A wiper crank carries one stud with two balls, one above the other, each driving a rod. This part is the bearing between the lower ball and its rod.

Heights are from the lower ball's centre, plus toward the upper ball.

- Lower ball: 16 mm steel. The upper ball, 13 mm, must pass through the part at assembly.
- Rod: 1.5 mm galvanised strip centred on height 0, with a 19.4 mm hole in an eye 26 mm wide.
- The joint snaps on by hand and can be levered off.
- Below, a rubber boot on the stud seals upward on a ring between 7.5 and 10 mm radius. Its free top is at −3.7 mm and wants about 0.8 mm of squeeze.
- Above, a second boot of 17.4 mm bore needs a round seat about 2 mm high. The next joint begins at +10.5 mm.
- The rod turns fully round the ball at every wipe, with up to 950 N at a stall.
- 200,000 a year; −20 to 80 °C.

Full turns under load with little grease suit acetal on steel. The part is moulded straight into the rod's eye: flanges 23 mm across grip the strip on both faces, so nothing has to be fastened later.

The cavity is a 16.1 mm sphere, 0.1 mm larger than the ball. Both mouths are 15.4 mm, so the 13 mm ball passes through freely, while the 16 mm ball snaps past a lip of 0.3 mm a side and can be levered off again.

Opening both ends leaves a spherical belt about 4.7 mm high. At a stall it carries 950 / (16 × 4.7), about 13 MPa. The wall in the rod's hole is 1.65 mm.

The lower face lies at −4.5 mm, which squeezes the lower boot by 0.8 mm. On top, a collar 18.6 mm across rises to +4 mm; the upper boot stretches over it. Two mould cores meet at the ball's middle and are stripped out past the lips.

The model, in OpenSCAD:

```openscad
// Ring socket. Open, so that the upper ball passes through it.

$fn = 96;

BIG_BALL_D = 16;
BIG_BALL_H = 10;
BALL_PLAY = 0.1;
SOCKET_BARB = 0.3;
SOCKET_WALL = 1.7;
BOOT_H = 6.3;
BOOT_SQUEEZE = 0.8;
RING_COLLAR = [9.3, 4];  // radius and height of the ring socket's seat for the upper boot
ROD_T = 1.5;

function eye_d(ball_d) = ball_d + 2 * SOCKET_WALL;

// Points of an arc from angle a to angle b, both ends included.
function arc(r, a, b, centre = [0, 0], steps = 16) =
    [for (i = [0:steps])
        let (w = a + (b - a) * i / steps)
        centre + r * [cos(w), sin(w)]];

// Moulded into the rod's eye; the lip under the ball's middle snaps over it.
under = BIG_BALL_H - BOOT_H + BOOT_SQUEEZE;
eye = eye_d(BIG_BALL_D) / 2;
lip = BIG_BALL_D / 2 - SOCKET_BARB;
t = ROD_T / 2;
ball_r = (BIG_BALL_D + BALL_PLAY) / 2;
lip_a = acos(lip / ball_r);  // where the ball's seat meets the bore
rim_r = 0.6;

rotate_extrude()
    polygon(concat(
        [
            [lip + 0.5, -under],
            [eye - 0.3, -under],
            [eye + 1.8, -t - 1],
            [eye + 1.8, -t],
            [eye, -t],
            [eye, t],
            [eye + 1.8, t]
        ],
        arc(rim_r, 0, 90, [eye + 1.8 - rim_r, t + 1.2 - rim_r]),
        [
            [RING_COLLAR[0], t + 1.2],
            RING_COLLAR,
            [lip, RING_COLLAR[1]]
        ],
        arc(ball_r, lip_a, -lip_a),
        [[lip, 0.9 - under]]
    ));
```
